Design the fixed axle for a belt idler, used on both axes of a small marking head. It hangs from a 6 mm aluminium plate. Datum: the plate's underside, on the stud's axis.

The plate has a slot 8.3 mm wide, along which the stud moves to tension the belt. An M4 screw through a 4.3 mm hole in the plate's edge pulls it along the slot, at mid-thickness, and then the stud is locked. Above the plate there is 9.5 mm of height. The idler runs on two 684 bearings, side by side: 4 mm bore, 9 mm outside, 4 mm wide, inner rings 5.6 mm across. The idler is 9 mm wide over its flanges, so it stands 0.5 mm beyond the bearings at each end. The belt's middle must run 12 mm below the datum. Below 20 mm keep clear. At motor stall each run of the belt pulls 70 N, so the stud sees 140 N. We use 600 a year.

The bearings slip onto a 3.99 mm journal. The belt pulls 4 mm from its root, so the stress is 140 × 4 / 6.2 = 90 MPa. Locking is harder on the stud: 10 N m on an M8 nut pulls about 6 kN through some 11 mm² beside the M4 cross thread, 550 MPa. Hence 42CrMo4 bar at about 30 HRC.

Above the datum is an M8 shank 14 mm long: 6 mm for the plate and 8 mm for a flange nut. A 14 mm collar bears on the underside across the slot. Below it a 5.5 mm shoulder touches only the inner ring and starts the journal at 8 mm, so two 4 mm bearings centre on 12 mm. A groove at 17.1 mm takes a 3.2 mm retaining clip, and the stud ends at 19 mm, 1 mm short of the space to keep clear. The clip goes on from the side, and the idler's rim reaches down to 16.5 mm: it would cover the first 0.4 mm of a groove close under the bearings, at 16.1 mm. At 17.1 mm the clip passes 0.6 mm below the rim. A ring 1 mm thick, 4 mm in the bore and 5.5 mm outside, goes between the lower bearing and the clip, and touches only the inner ring. It is asked of the idler's designer, one for each stud.

An M4 thread crosses the shank 3 mm up. The tension screw draws on it, and also keeps the stud from turning while the nut is tightened. Blackening protects it.

CAD program (CadQuery, mm):

```python
"""Idler stud. M8 shank above z = 0; collar, bearing journal and clip groove below."""

import cadquery as cq

EDGE = 0.3  # broken edge
BELT_DROP = 12  # the belt's middle below the plate that carries its motor
BEARING_BORE = 4
BEARING_W = 4
CLIP_GROOVE_D = 3.2
CLIP_T = 0.6
CLIP_RING_T = 1  # loose ring under the lower bearing: the clip goes on from the side, below the idler's rim
PLATE_T = 6
STUD_COLLAR_D, STUD_COLLAR_L, STUD_SHOULDER_D, STUD_L, STUD_LEAD = 14, 7, 5.5, 19, 0.8
JOURNAL_D = BEARING_BORE - 0.01  # g6: the inner rings stand still, and slip on by hand
JOURNAL_TOP, CLIP_GROOVE_TOP, CLIP_GROOVE_W = BELT_DROP - BEARING_W, BELT_DROP + BEARING_W + CLIP_RING_T + 0.1, CLIP_T + 0.05
STUD_THREAD = 8
NUT_H = 8
STUD_TOP = PLATE_T + NUT_H

shank_r, collar, shoulder, journal, groove = STUD_THREAD / 2, STUD_COLLAR_D / 2, STUD_SHOULDER_D / 2, JOURNAL_D / 2, CLIP_GROOVE_D / 2
stud = (
    cq.Workplane("XZ")
    .polyline([(0, STUD_TOP), (shank_r - STUD_LEAD, STUD_TOP), (shank_r, STUD_TOP - STUD_LEAD), (shank_r, 0), (collar, 0), (collar, -STUD_COLLAR_L),
               (shoulder, -STUD_COLLAR_L), (shoulder, -JOURNAL_TOP), (journal, -JOURNAL_TOP), (journal, EDGE - STUD_L), (journal - EDGE, -STUD_L), (0, -STUD_L)])
    .close()
    .revolve(360, (0, 0, 0), (0, 1, 0))
)

clip_groove = (
    cq.Workplane("XY", origin=(0, 0, -CLIP_GROOVE_TOP - CLIP_GROOVE_W))
    .circle(collar)
    .circle(groove)
    .extrude(CLIP_GROOVE_W)
)
stud = stud.cut(clip_groove)

# the tension screw draws on this thread
screw_hole = cq.Workplane("YZ", origin=(0, 0, PLATE_T / 2)).circle(4 / 2).extrude(STUD_THREAD, both=True)
stud = stud.cut(screw_hole)

result = stud
```
